The foam back of a toy quadcopter has an open hollow with a screw washer in it. A smooth cover should close it and give the toy its grey top.

- Datum: centre axis, nose +y, z up from the ground.
- The foam hump is half round about a lengthwise axis at z 43. Its radius is 22.5 mm at y −106, 31.3 at −65, 37 at 0, 33 at 48 and 18.5 at 80. The deck around it is at z 63.
- Rotor ducts of 75 mm radius at (±81.5, ±81.5) cut into the hump's flanks; rotors of 67.5 mm radius turn in them.
- The cover never comes off the foam and carries no load except handling.
- Every gram counts against flight time.
- Top of the craft below z 90.
- 50,000 a year, at toy cost.

With no load to carry, the cover can be a skin. I vacuum-form it from PVC sheet, which leaves about 0.27 mm of wall and needs only a simple forming tool. An injection-moulded shell of this length would be several times as thick and heavy.

The shape follows the hump, with 0.05 mm left for double-sided tape. It starts at z 63.3, just above the deck, and peaks at z 80.3. That makes it 17 mm high and about 63 mm wide.

After forming, the edge is trimmed along four arcs of 74.5 mm radius, in line with the ducts to within a millimetre and 7 mm from the blade tips. Where two ducts face each other the cover narrows to 14 mm. It stays one piece, so it needs a single trim and a single taping.

CAD program (OpenSCAD, mm):

```openscad
// Canopy.

$fn = 180;

HALF_PITCH = 81.5;
CORNERS = [[-1, 1], [1, 1], [1, -1], [-1, -1]];  // front left, front right, rear right, rear left
HULL_Z = 42;
HUMP_AXIS_Z = 43;
HUMP = [[-106, 22.5], [-90, 26.3], [-65, 31.3], [-30, 35.7], [0, 37], [25, 36.2], [48, 33], [65, 27.3], [80, 18.5]];  // y, radius
CANOPY_T = 0.27;
TAPE_T = 0.05;
CANOPY_Z = 63.3;
CANOPY_TRIM_R = 74.5;

STEPS = 6;  // facets between two neighbouring points of HUMP
SWEEP = 120;  // arc of the hump that reaches above CANOPY_Z

// Cubic spline through the hump's points, with chord lengths as its knots
points = [for (p = HUMP) [p[1], p[0]]];
last = len(points) - 1;
function knot(i) = i == 0 ? 0 : knot(i - 1) + norm(points[i] - points[i - 1]);
knots = [for (i = [0:last]) knot(i)];
spans = [for (i = [0:last - 1]) knots[i + 1] - knots[i]];
chords = [for (i = [0:last - 1]) (points[i + 1] - points[i]) / spans[i]];

// Slope at an end: that of the cubic through the four points nearest to it
function end_slope(k) =
    let (
        p = [for (i = k) points[i]],
        u = [for (i = k) knots[i]],
        a = (p[1] - p[0]) / (u[1] - u[0]),
        b = (p[2] - p[1]) / (u[2] - u[1]),
        c = (p[3] - p[2]) / (u[3] - u[2]),
        ab = (b - a) / (u[2] - u[0]),
        bc = (c - b) / (u[3] - u[1]),
        abc = (bc - ab) / (u[3] - u[0])
    )
    a + ab * (u[0] - u[1]) + abc * (u[0] - u[1]) * (u[0] - u[2]);

// Slopes between the ends keep the curvature continuous: elimination, then back substitution
function eliminate(i) =
    i == 0 ? [0, end_slope([0, 1, 2, 3])] :
    let (
        e = eliminate(i - 1),
        w = 2 * (spans[i - 1] + spans[i]) - spans[i] * e[0]
    )
    [spans[i - 1] / w,
     (3 * (spans[i] * chords[i - 1] + spans[i - 1] * chords[i]) - spans[i] * e[1]) / w];

function slope(i) =
    i == last ? end_slope([last, last - 1, last - 2, last - 3]) :
    let (e = eliminate(i)) e[1] - e[0] * slope(i + 1);

slopes = [for (i = [0:last]) slope(i)];

function position(i, s) =
    (1 + 2 * s) * pow(1 - s, 2) * points[i]
    + s * pow(1 - s, 2) * spans[i] * slopes[i]
    + s * s * (3 - 2 * s) * points[i + 1]
    + s * s * (s - 1) * spans[i] * slopes[i + 1];

function tangent(i, s) =
    6 * s * (1 - s) * chords[i]
    + (1 - s) * (1 - 3 * s) * slopes[i]
    + s * (3 * s - 2) * slopes[i + 1];

// The spindle-shaped hump along the hull's back, lifted off the foam by lift.
function hump(lift = 0) = [
    for (k = [0:last * STEPS])
        let (
            i = min(floor(k / STEPS), last - 1),
            s = k / STEPS - i,
            t = tangent(i, s)
        )
        position(i, s) + lift * [t[1], -t[0]] / norm(t)
];

module shell() {
    outer = hump(TAPE_T + CANOPY_T);
    inner = hump(TAPE_T);
    translate([0, 0, HUMP_AXIS_Z])
        rotate([-90, 0, 0])
            rotate([0, 0, -90 - SWEEP / 2])
                rotate_extrude(angle = SWEEP)
                    polygon(concat(outer, [for (k = [len(inner) - 1:-1:0]) inner[k]]));
}

module canopy() {
    difference() {
        intersection() {
            shell();
            translate([-50, HUMP[0][0] + 0.3, CANOPY_Z])
                cube([100, 200, 30]);
        }
        for (c = CORNERS)
            translate([c[0] * HALF_PITCH, c[1] * HALF_PITCH, HULL_Z])
                cylinder(r = CANOPY_TRIM_R, h = 50);
    }
}

canopy();
```
